This gear drives the rear axle of a small race car at a quarter of the motor's speed. It meshes with a nylon pinion of 10 teeth, module 0.8, 20 degrees, shifted by +0.4 and 9.8 mm over its tips, at centres of 19.85 to 20.15 mm. It turns with a 3.175 mm axle, which has a knurl 3.45 mm across and 6 mm long at the gear's seat, and a collar that stops the hub. The track is 20.1 mm below the axle, and joints of 3 mm must pass under the gear; it carries 18 mN·m, runs dry outdoors, and 3,000 are needed a year.

Forty teeth give the ratio of 4. They are shifted by −0.4 to match the pinion, which keeps the centres at 20 mm and brings the tips to 33 mm. That leaves 20.1 − 16.5 = 3.6 mm above the track.

Acetal runs dry against nylon and hardly swells in damp air, so the mesh keeps its play of 0.16 mm. The load is small: 18 mN·m at 16 mm radius is 1.1 N on the teeth, which are 6 mm wide.

The hub is 8 mm long and covers the whole knurl. Its bore of 3.16 mm slides along the plain axle with a light push, and the knurl then cuts into it.

Web, rim and hub are all 1.6 to 2.2 mm thick, so the moulding shrinks evenly and the teeth stay round.

The model, in CadQuery:

```python
"""Axle gear. Hub, web and rim of even thickness, and the teeth round them."""

import math
import cadquery as cq

GEAR_BORE = 3.16  # a light push along the plain rod, and then cut into by the knurl
DRAFT = 1
HUB_D = 6.4
BORE_CHAMFER = 0.3
WEB_ROOT_R = 0.8
MODULE = 0.8
PRESSURE_ANGLE = 20
GEAR_TEETH = 40
SHIFT, BACKLASH, ROOT_R = 0.4, 0.16, 0.2
GEAR_D, GEAR_W = MODULE * (GEAR_TEETH + 2 - 2 * SHIFT), 6
GEAR_RIM_BORE, GEAR_WEB_T, GEAR_HUB_L = 25, 2, 8


def slope(degrees):
    return math.tan(math.radians(degrees))


def polar(radius, angle):
    return radius * math.cos(angle), radius * math.sin(angle)


def half_section(*points):
    """A closed outline of (radius, height), to be revolved about z."""
    return cq.Workplane("XZ").polyline(points).close()


def hub_section(length, bore):
    """A hub about z = 0, drafted toward both ends, with a lead-in at each mouth."""
    end, tip = length / 2, HUB_D / 2 - length / 2 * slope(DRAFT)
    return half_section((bore / 2 + BORE_CHAMFER, -end), (tip, -end), (HUB_D / 2, 0), (tip, end), (bore / 2 + BORE_CHAMFER, end),
                        (bore / 2, end - BORE_CHAMFER), (bore / 2, BORE_CHAMFER - end))


def gear_outline(teeth, shift, tip_d):
    """Involute teeth, one of them centred on +x."""
    alpha, pitch_r = math.radians(PRESSURE_ANGLE), MODULE * teeth / 2
    base_r, root_r, tip_r = pitch_r * math.cos(alpha), pitch_r - MODULE * (1.25 - shift), tip_d / 2
    thickness = MODULE * (math.pi / 2 + 2 * shift * math.tan(alpha)) - BACKLASH / 2

    def half_angle(r):
        roll = math.acos(min(base_r / r, 1))
        return thickness / 2 / pitch_r + math.tan(alpha) - alpha - math.tan(roll) + roll

    start_r, step = max(base_r, root_r + ROOT_R), 2 * math.pi / teeth
    radii = [start_r + (tip_r - start_r) * (k / 5) ** 1.5 for k in range(6)]
    foot, run = half_angle(start_r), ROOT_R / root_r
    outline = cq.Workplane("XY").moveTo(*polar(root_r, -foot - run))
    for tooth in range(teeth):
        mid = tooth * step
        outline = outline.threePointArc(polar(root_r + 0.3 * ROOT_R, mid - foot - 0.3 * run), polar(root_r + ROOT_R, mid - foot))
        if start_r > root_r + ROOT_R:
            outline = outline.lineTo(*polar(start_r, mid - foot))
        outline = (
            outline.spline([polar(r, mid - half_angle(r)) for r in radii[1:]], includeCurrent=True)
            .threePointArc(polar(tip_r, mid), polar(tip_r, mid + half_angle(tip_r)))
            .spline([polar(r, mid + half_angle(r)) for r in radii[-2::-1]], includeCurrent=True)
        )
        if start_r > root_r + ROOT_R:
            outline = outline.lineTo(*polar(root_r + ROOT_R, mid + foot))
        outline = (
            outline.threePointArc(polar(root_r + 0.3 * ROOT_R, mid + foot + 0.3 * run), polar(root_r, mid + foot + run))
            .threePointArc(polar(root_r, mid + step / 2), polar(root_r, mid + step - foot - run))
        )
    return outline.close()


half, web, rim = GEAR_W / 2, GEAR_WEB_T / 2, GEAR_RIM_BORE / 2
root = rim - (half - web) * slope(DRAFT)
upper = [(GEAR_BORE / 2 + BORE_CHAMFER, web), (root, web), (rim, half), (rim + web, half)]

hub = hub_section(GEAR_HUB_L, GEAR_BORE).revolve(360, (0, 0, 0), (0, 1, 0))
wheel = half_section(*upper, *[(r, -z) for r, z in reversed(upper)]).revolve(360, (0, 0, 0), (0, 1, 0))

# The sharp hollow edges, where the web meets the hub and the rim
body = (
    hub.union(wheel)
    .edges("%CIRCLE")
    .filter(lambda e: abs(abs(e.Center().z) - web) < 0.01)
    .fillet(WEB_ROOT_R)
)

teeth = (
    gear_outline(GEAR_TEETH, -SHIFT, GEAR_D)
    .moveTo(0, 0)
    .circle(rim + web)
    .extrude(GEAR_W)
    .translate((0, 0, -half))
)

result = body.union(teeth)
```
